- Seals one side of a floating ball in a small quarter-turn vacuum valve. Each valve has two, face to face.
- Datum: the ball's centre.
- Ball: stainless, 11.5 mm, turning 90 degrees. Open, it shows a port with a 6.9 mm rim. Shut, it shows a slot that starts 4 mm off the flow axis.
- Housing: 11.8 mm bore, with a flat end face 6.3 mm from the datum.
- An EPDM O-ring, 9 mm inside with 1 mm cord, sits against that end face and keeps the seal pressed as it ages.
- Flow passage: 6.4 mm.
- Vacuum up to 100 kPa. No grease. Water, ethanol, steam at 121 °C.
- The ball must still turn with a finger on a short lever.
- 6,000 a year.

With no grease allowed, the seat itself has to be slippery and stand steam, so it is turned from PTFE rod. PTFE creeps under load, and the O-ring is there to follow it up. A 9 mm step, 0.8 mm high, holds the ring behind the seat and squeezes its cord by 20%.

The body is 11.75 mm across, a close fit in the housing, and the seat is 2.1 mm thick in all. Its face is cut to the ball's own radius, with the centre set 0.05 mm further out than the ball will sit. That 0.05 mm is the preload.

The spherical face runs from the 6.4 mm bore out to about 7.8 mm. This is wider than the open port's 6.9 mm rim, so the ball is sealed when open. It also stays inside the slot, which begins at a radius of 4 mm, so the ball is sealed when shut.

CAD program (FreeCAD, mm):

```python
"""Ball seat. Its back lies at z = 0, on the housing's end face; the ball's centre, the brief's datum, is at z = 6.3."""

import FreeCAD as App
import Part
from FreeCAD import Vector

BORE = 6.4  # flow passage
SEAT_SEAL = (9, 1)
SEAT_GLAND = 0.8
BALL_D = 11.5
SEAT_D, SEAT_T, SEAT_BACK, SEAT_PRELOAD = 11.75, 2.1, 6.3, 0.05  # an O-ring behind each seat follows up its creep


def disc(d, z0, z1):
    """A cylinder on the z axis."""
    return Part.makeCylinder(d / 2, z1 - z0, Vector(0, 0, z0))


seat = disc(SEAT_SEAL[0], 0, SEAT_GLAND)
seat = seat.fuse(disc(SEAT_D, SEAT_GLAND, SEAT_T)).removeSplitter()
seat = seat.cut(disc(BORE, 0, SEAT_T))
seat = seat.cut(Part.makeSphere(BALL_D / 2, Vector(0, 0, SEAT_BACK + SEAT_PRELOAD)))

result = seat
Part.show(result)
```
